Carbon struts brace the thruster arms of a blimp drone against its soft hull. Each strut needs a fitting at both ends that lets it swing on a pin, and one fitting should serve everywhere.

- Strut: carbon tube, 5 mm outside, 3 mm inside. Its cut end lies 12 mm from the pin's centre, on the strut's axis.
- Pin: an M3 screw at the hull and a 2.9 mm thread-forming screw at the arm, square to the strut.
- Lug: a flat face, 1.5 mm to one side of the strut's axis. Measured along the strut, the lug reaches up to 7.8 mm from the pin.
- Screw heads: up to 5.7 mm across.
- Load: 60 N, push or pull, reversing with thrust.
- Outdoors; 288 a year.

With 288 a year and a round socket at one end, this is a lathe part, from 8 mm bar in 6061 aluminium. In a print, the tongue beside the eye would be the weak point: it has half the section of the 1.45 mm wall round the tube.

The socket is 5.1 mm wide and 14 mm deep. Its floor sits 12 mm from the pin and sets the strut's length. Over the tube's 220 mm² of glued surface, 60 N is 0.3 MPa. The tube's cut end stands on the floor, and carbon against bare aluminium corrodes it outdoors once water gets in. So the fitting is anodised all over, about 0.01 mm thick, before it is glued. Half of that grows outward, which takes 0.01 mm of the socket's 0.1 mm play. The glue goes on the tube's cut end as well as round it, and keeps water out from between the two.

The other end is milled to a 3 mm tongue, so its side meets the lug while the pull stays on the strut's axis. The tongue runs 9 mm from the pin before the full round begins, which clears the 7.8 mm lug. One 3.1 mm eye takes either screw. Beside the eye about 14 mm² remains, so the stress is about 4 MPa. The back corners are chamfered 1.5 mm.

CAD program (FreeCAD, mm):

```python
"""Strut end. The origin is the eye's centre; the pin runs along y."""

import FreeCAD as App
import Part
from FreeCAD import Vector

SLIP = 0.1
STRUT_D = 5
END_D, END_TONGUE, END_BACK, END_NECK, END_FLOOR, END_LONG, END_HOLE = 8, 3, 4.5, 9, 12, 26, 3.1


def half_section(points):
    """A turned piece's section, (radius, z), ready to revolve about z."""
    corners = [Vector(0, radius, z) for radius, z in points]
    return Part.Face(Part.makePolygon(corners + corners[:1]))


END_BORE, END_CHAMFERS = STRUT_D + SLIP, (1.5, 0.5)  # anodised 0.01 thick before gluing; the glue covers the tube's cut end too

r, (back, mouth) = END_D / 2, END_CHAMFERS
end = half_section([(0, -END_BACK), (r - back, -END_BACK), (r, back - END_BACK), (r, END_LONG - mouth), (r - mouth, END_LONG), (END_BORE / 2, END_LONG), (END_BORE / 2, END_FLOOR), (0, END_FLOOR)]).revolve(Vector(0, 0, 0), Vector(0, 0, 1), 360)
for y in (END_TONGUE / 2, -END_TONGUE / 2 - END_D):
    end = end.cut(Part.makeBox(2 * END_D, END_D, 20, Vector(-END_D, y, END_NECK - 20)))
end = end.cut(Part.makeCylinder(END_HOLE / 2, END_D, Vector(0, -END_D / 2, 0), Vector(0, 1, 0)))

result = end.removeSplitter()
Part.show(result)
```
